One of two upright plates that hold the lifting pin on top of a seabed grab.

- Datum: middle of the hood's deck, top face. The deck is flat to ±359.
- The pin runs in a 100 mm boss, 224 up, which is welded into this plate. The boss is 50 long and begins 26 from the grab's middle plane.
- Two 40 mm round bars at ±97, also 224 up, pass through both plates and stop the lifting link's swing at 45° each way.
- Three gussets stand against the outer face, at 0 and ±195.
- Load: 44 kN on this plate, from straight up to 45° along it.
- Seawater, spray and ropes; hands reach the edges.
- Yearly need: four.

A pull that can lean 45° along the plate wants a wide foot. The base is 716, nearly all of the deck's flat part, and the sides taper to 428 at 267 up. It is one piece of 25 mm S355, laser cut, welded and painted.

A round hump of 70 mm radius stands over the pin, so there is metal above the boss without raising the whole top edge. Above the 100.4 hole it leaves 19.8 mm. Shear on both sides is 44,000 / (2 × 25 × 19.8) = 44 MPa.

The holes are 0.4 larger than boss and bars, which lets them be lined up before welding. Between boss hole and bar hole 26.6 mm remain. The top corners are rounded to 20 so that ropes slide off, and outer edges are broken 0.5 mm.

The model, in FreeCAD:

```python
"""Tower plate, drawn lying flat: X runs along the deck from its middle, Y is up from the deck's top face, and Z runs outward from the plate's inner face, which stands 49 from the grab's middle plane."""

import FreeCAD as App
import Part
from FreeCAD import Vector

EDGE_BREAK = 0.5  # comes off the cut edges that a hand meets, where a piece is too large to tumble
SLIP = 0.4  # round a boss in its cut hole, before welding
BOSS_D = 100
DECK_Z = 1773
TOWER_T = 25
TOWER_BASE = 716
TOWER_TOP = 428
TOWER_H = 267
TOWER_HUMP = 70
LINK_Z = 1997
SPACER_D = 40
SPACER_X = 97


def mirrored(half):
    """A whole outline from its right half."""
    return [*half, *[(-x, y) for x, y in reversed(half)]]


def face_edges(plate):
    """The edges of a flat piece's two faces."""
    return [e for e in plate.Edges if abs(e.CenterOfMass.z - TOWER_T / 2) > 1]


points = [Vector(x, y, 0) for x, y in mirrored([(TOWER_BASE / 2, 0), (TOWER_TOP / 2, TOWER_H)])]
outline = Part.makePolygon(points + points[:1])
plate = Part.Face(outline).extrude(Vector(0, 0, TOWER_T))
top_corners = [
    e for e in plate.Edges
    if abs(e.CenterOfMass.z - TOWER_T / 2) < 1 and e.CenterOfMass.y > TOWER_H - 1
]
plate = plate.makeFillet(20, top_corners)

link_y = LINK_Z - DECK_Z
hump = Part.makeCylinder(TOWER_HUMP, TOWER_T, Vector(0, link_y, 0))
plate = plate.fuse(hump).removeSplitter()
plate = plate.makeChamfer(EDGE_BREAK, face_edges(plate))

# The holes keep their sharp rims
plate = plate.cut(Part.makeCylinder((BOSS_D + SLIP) / 2, TOWER_T, Vector(0, link_y, 0)))
for x in (-SPACER_X, SPACER_X):
    plate = plate.cut(Part.makeCylinder((SPACER_D + SLIP) / 2, TOWER_T, Vector(x, link_y, 0)))

result = plate
Part.show(result)
```
